- Stands a post upright on a platform; two such posts hold up a humanoid robot.
- Datum: the platform's surface, on the post's axis.
- Platform: four clearance holes for M6 bolts, which come up from below, on a 27 mm circle.
- Post: 30 mm chromed round bar, with an M8 thread 18 mm deep in its lower end.
- Worst load on each post: 80 N m tipping it forward, with 375 N down.
- The post must not turn or lift.
- Indoors, dry. 60 needed a year.

A tipping moment on a small bolt circle asks for a stiff, deep socket. I turn it from C45 bar, 39 mm in diameter and 55 mm high, and blacken it.

The post enters a 30.1 mm bore 40 mm deep and stands on a 15 mm floor. An M8 screw from below pulls it down onto that floor, with its head sunk in a 9 mm deep counterbore so that the foot lies flat. An M5 set screw at 38 mm height stops the post turning.

The platform's bolts enter four M6 threads, 9 mm deep. Tipping about the foot's edge, the two far bolts are 29 mm away and the near ones 10 mm: 80,000 × 29 / (2 × 29² + 2 × 10²) = 1.2 kN in each far bolt, which M6 carries easily. The drilled holes end 4 mm below the post's seat.

CAD program (build123d, mm):

```python
"""Post foot."""

import math
from build123d import *

METRIC = {2: (0.4, 2.4, 3.8, 4.4, 1.5), 2.5: (0.45, 2.9, 4.5, 5.2, 2), 3: (0.5, 3.4, 5.5, 6.2, 2.5), 4: (0.7, 4.5, 7, 7.6, 3),
          5: (0.8, 5.5, 8.5, 9.5, 4), 6: (1, 6.6, 10, 11, 5), 8: (1.25, 9, 13, 14.5, 6)}
LEAD_IN = 0.4
POST_D = 30
POST_FOOT_D, POST_FOOT_H, POST_FOOT_FLOOR, POST_FOOT_SET_H = 39, 55, 15, 38
POST_FOOT_SCREWS = (6, 27, 4)  # bolts come up through the platform


def outline(*corners):
    """A face through corners (u, v) or (u, v, radius)."""
    points, ends, edges = [Vector(c[0], c[1]) for c in corners], [], []
    for k, corner in enumerate(corners):
        here = points[k]
        back, on = (points[k - 1] - here).normalized(), (points[(k + 1) % len(points)] - here).normalized()
        radius, half = corner[2] if len(corner) > 2 else 0, math.acos(max(-1, min(1, back.dot(on)))) / 2
        run = radius / math.tan(half)
        ends.append((here + back * run, here + (back + on).normalized() * (radius / math.sin(half) - radius), here + on * run))
    for k, (start, middle, end) in enumerate(ends):
        if (end - start).length > 1e-6:
            edges.append(Edge.make_three_point_arc(start, middle, end))
        if (ends[(k + 1) % len(ends)][0] - end).length > 1e-6:
            edges.append(Edge.make_line(end, ends[(k + 1) % len(ends)][0]))
    return Face(Wire(edges))


def turned(profile, mode=Mode.ADD):
    """Revolves corners (radius, z) about z."""
    revolve(Plane.XZ * outline(*profile), Axis.Z, mode=mode)


def broken(profile, *corners):
    """The profile with a lead-in chamfer on each of the corners, given by their numbers."""
    out = []
    for k, (r, z) in enumerate(profile):
        for near in (profile[k - 1], profile[(k + 1) % len(profile)]) if k in corners else ():
            step = LEAD_IN / math.dist(near, (r, z))
            out.append((r + (near[0] - r) * step, z + (near[1] - z) * step))
        if k not in corners:
            out.append((r, z))
    return out


CUT = Mode.SUBTRACT
UP, DOWN, FORE, AFT, RIGHT, LEFT = (Vector(v) for v in ((0, 0, 1), (0, 0, -1), (0, 1, 0), (0, -1, 0), (1, 0, 0), (-1, 0, 0)))


def facing(at, out, x=None):
    """A place whose z points along out: a screw's head, or a hole's mouth."""
    return Plane(origin=at, x_dir=x, z_dir=out).location


def ring_of(pattern, z, out=UP, start=None):
    """The places of a screw circle; it straddles the x axis unless it has a start."""
    _, circle, count = pattern
    angles = [math.radians(360 * k / count + (180 / count if start is None else start)) for k in range(count)]
    return [facing((circle / 2 * math.cos(a), circle / 2 * math.sin(a), z), out) for a in angles]


def bored(places, d, depth):
    with Locations(*places):
        Cylinder(d / 2, depth, align=(Align.CENTER, Align.CENTER, Align.MAX), mode=CUT)


def tapped(places, thread, depth, through=False):
    bored(places, thread, depth)
    if not through:
        bored(places, tap_drill(thread), depth + 2 * METRIC[thread][0])


def tap_drill(thread):
    return 6.8 if thread == 8 else round(thread - METRIC[thread][0], 2)


def post_foot_profile():
    bore = POST_D / 2 + 0.05
    return broken([(7.25, 0), (POST_FOOT_D / 2, 0), (POST_FOOT_D / 2, POST_FOOT_H - 2.5), (POST_FOOT_D / 2 - 2.5, POST_FOOT_H), (bore, POST_FOOT_H), (bore, POST_FOOT_FLOOR),
                   (4.5, POST_FOOT_FLOOR), (4.5, 9), (7.25, 9)], 1, 4)


with BuildPart() as foot:
    turned(post_foot_profile())
    tapped(ring_of(POST_FOOT_SCREWS, 0, DOWN), POST_FOOT_SCREWS[0], 9)
    tapped([facing((-POST_FOOT_D / 2, 0, POST_FOOT_SET_H), LEFT)], 5, POST_FOOT_D / 2, through=True)

result = foot.part
```
